A robot's last gear mesh must run without play. This wheel lies on the main ring gear and is pushed round by springs, so that the two pinch the pinion's teeth between them.

Datum is the ring gear's upper face. The ring gear has 88 teeth, module 0.8, and a 40 mm neck above that face; a circlip on the neck starts 3.05 mm up. Six springs lie along a 28 mm radius, 60° apart, half sunk in the ring gear. Each is 4 mm thick, 14 mm long when free, and gives 8.5 N/mm. The ring gear bears on their clockwise ends, seen from above. It also has a 3 mm setting hole at that radius, midway between two springs and in line with a tooth.

At fitting, the wheel is wound two teeth on against the springs by hand, and pinned until the pinion is in. The preload has to exceed 4.5 N m. Greased, up to 105 rpm, 1,200 a year.

Winding by two teeth is 8.2°, or 4 mm at the springs. Each then pushes with 4 × 8.5 = 34 N, and six at 28 mm give 5.7 N m, above the 4.5 N m asked.

The wheel has the ring gear's 88 teeth of module 0.8, so both mesh with the same pinion. It is 3 mm thick, which leaves 0.05 mm under the circlip: free to turn, not to tilt. The bore is 40.04 mm for the same reason.

The preload puts 5.7 / 0.0352 = 162 N on the teeth, about 150 MPa in bending. They rub and roll all the time, so the wheel is 16MnCr5, turned, hobbed and case-hardened, with a ground bore. Both faces are ground after hardening too, since so thin a wheel can warp by more than its 0.05 mm of room.

Six pockets, 2.05 mm deep, take the upper half of each spring and bear on the end opposite to the ring gear's. Two 3 mm holes take a pin spanner, and a third, reamed, takes the setting pin.

The part in CadQuery (millimetres):

```python
"""J6 scissor wheel, the same way up as in the brief. The ring gear's upper face, the brief's datum, lies at z = -52."""

import math
import cadquery as cq

FIT = 0.04  # a spigot is so much under its bore
BACKLASH = 0.06


def polar(r, angle):
    return r * math.cos(math.radians(angle)), r * math.sin(math.radians(angle))


def ring(pcd, count, start=0):
    return [polar(pcd / 2, start + 360 * k / count) for k in range(count)]


def around(piece, count):
    solid = piece.val()
    return cq.Workplane("XY").polarArray(0, 0, 360, count).eachpoint(lambda loc: solid.moved(loc))


def flank(module, teeth, backlash):
    """One flank of a 20 degree involute tooth, root to tip: radius and half angle."""
    pitch, alpha = module * teeth / 2, math.radians(20)
    base, root, tip = pitch * math.cos(alpha), pitch - 1.25 * module, pitch + module
    half = (math.pi * module / 2 - backlash) / (2 * pitch) + math.tan(alpha) - alpha
    radii = [root, (2 * root + tip) / 3, tip]
    rolls = [(r, math.acos(base / r)) for r in radii]
    return [(r, math.degrees(half - math.tan(a) + a)) for r, a in rolls]


def tooth_gap(module, teeth, z0, z1):
    """The gap of a spur gear next to the tooth that stands on +x."""
    sides = flank(module, teeth, BACKLASH)
    left = [polar(r, 360 / teeth - a) for r, a in sides]
    right = [polar(r, a) for r, a in sides]
    r, a = sides[-1]
    return (
        cq.Workplane("XY", origin=(0, 0, z0))
        .moveTo(*left[0])
        .threePointArc(left[1], left[2])
        .lineTo(*polar(1.1 * r, 360 / teeth - a))
        .lineTo(*polar(1.1 * r, a))
        .lineTo(*right[2])
        .threePointArc(right[1], right[0])
        .close()
        .extrude(z1 - z0)
    )


BORE_SEAL = (40, 47, 4)
J6_MODULE = 0.8
J6_RING_TEETH = 88
SCISSOR_FACE = (-52, -49)
SCISSOR_SPRING, SPRING_FREE, SPRING_TRACK = (2.6, 4, 10), 14, 28
SETTING_PIN = [polar(SPRING_TRACK, 90)]

z0, z1 = SCISSOR_FACE
face = cq.Workplane("XY", origin=(0, 0, z0))

wheel = (
    face.circle(J6_MODULE * (J6_RING_TEETH + 2) / 2)
    .circle((BORE_SEAL[0] + FIT) / 2)
    .extrude(z1 - z0)
    .edges("%CIRCLE")
    .chamfer(0.3)
)
wheel = wheel.cut(around(tooth_gap(J6_MODULE, J6_RING_TEETH, z0, z1), J6_RING_TEETH))

# Each takes half a spring, and bears on one end of it; the two wheels face each other, so theirs bear on opposite ends.
_, d, fitted = SCISSOR_SPRING
length = SPRING_FREE + 1
spring_pocket = (
    cq.Workplane("XY", origin=(0, 0, z0))
    .center(SPRING_TRACK, (fitted - length) / 2)
    .rect(6, length)
    .extrude(d / 2 + 0.05)
    .edges("|Z")
    .fillet(1)
)
wheel = wheel.cut(around(spring_pocket, 6))

# spanner holes and setting hole
holes = (
    cq.Workplane("XY", origin=(0, 0, z0))
    .pushPoints(ring(2 * SPRING_TRACK, 2, -35) + SETTING_PIN)
    .circle(3 / 2)
    .extrude(4)
)
wheel = wheel.cut(holes)

result = wheel
```
